- Passes a finger's push through a steel front to a small switch on a board behind it.
- Datum: the front's outer face, on the button's axis; mm.
- Front: 1.2 thick, with a 12.2 hole and a 0.25 film on its face with the same hole.
- Switch plunger: 3.5 diameter, its end 3.0 behind the datum. It moves 0.25 at 1.6 N and springs back. The switch's body starts 12.5 behind.
- Neighbours behind the front: a display 10.9 to one side of the axis, two jacks 11.3 or more to the other.
- It must not come out through the front, and must never hold the switch down at rest.
- Still above the film when fully pressed.
- Indoors, 0 to 40 °C, bare fingers.
- Yearly need: 20,000.

A moulded polycarbonate V0 cap does this in one piece, with the switch as its spring and its stop.

The cap is 11.2 mm across, so it has 0.5 mm all round to keep it from rubbing in the hole. It stands 0.7 mm proud. After the 0.25 mm stroke it is still 0.2 mm above the film.

Behind the front a brim widens to 13.8 mm and laps the hole's edge by 0.8 mm, so the cap can't be pulled out. The brim rests 0.6 mm behind the steel. If it touched, the front would press on the switch.

A socket grips the plunger over 4.5 mm. Its bore is 0.08 mm under the plunger's diameter, and a 1 mm slit lets it open instead of cracking. The rest is cored from behind, leaving a face 1.8 mm thick and a skirt of about 1.3 mm, with draft, so a plain two-plate mould releases it.

CAD program (FreeCAD, mm):

```python
"""Button."""

import math

import FreeCAD as App
import Part
from FreeCAD import Vector

SHEET = 1.2
DRAFT = 0.5
BUTTON_D = 11.2
BUTTON_PROUD = 0.7
BUTTON_FACE = 1.8
BUTTON_WALL = 1.3
BRIM = -SHEET - 0.6  # clear of the panel, so that the switch is never held down
BUTTON_GRIP = 0.08  # its slit socket is so much under the plunger
TACT_SWITCH_H = 13  # height of the button's top over the board
TACT_SWITCH_BUTTON = 3.5  # button diameter
CONTROL_Y = 16

r, back, seat = BUTTON_D / 2, BRIM - BUTTON_WALL, TACT_SWITCH_H - CONTROL_Y
ceiling = BUTTON_PROUD - BUTTON_FACE


def circles_at(shape, z):
    return [e for e in shape.Edges if isinstance(e.Curve, Part.Circle) and abs(e.CenterOfMass.z - z) < 0.01]


def tapered(radius, z, height):
    return Part.makeCone(radius, radius - height * math.tan(math.radians(1)), height, Vector(0, 0, z))


button = tapered(r, BRIM, BUTTON_PROUD - BRIM)
button = button.makeFillet(0.4, circles_at(button, BUTTON_PROUD))
brim = Part.makeCylinder(r + BUTTON_WALL, BUTTON_WALL, Vector(0, 0, back))
hollow = tapered(r - BUTTON_WALL, back, ceiling - back)

# a slit socket for the switch's plunger
inner, outer = TACT_SWITCH_BUTTON / 2 - 0.45, TACT_SWITCH_BUTTON / 2 + 1.2
draw = 6.4 * math.tan(math.radians(DRAFT))
foot = Vector(0, 0, ceiling - 6.4)
socket = Part.makeCone(outer - draw, outer, 6.4, foot).cut(Part.makeCone(inner + draw, inner, 6.4, foot))
plunger = Part.makeCylinder((TACT_SWITCH_BUTTON - BUTTON_GRIP) / 2, 5, Vector(0, 0, seat - 5))
slit = Part.makeBox(1, 2 * TACT_SWITCH_BUTTON, 5, Vector(-0.5, -TACT_SWITCH_BUTTON, seat - 5))

result = button.fuse(brim).cut(hollow).fuse(socket).cut(plunger).cut(slit).removeSplitter()
result = result.makeFillet(0.3, circles_at(result, ceiling))
Part.show(result)
```
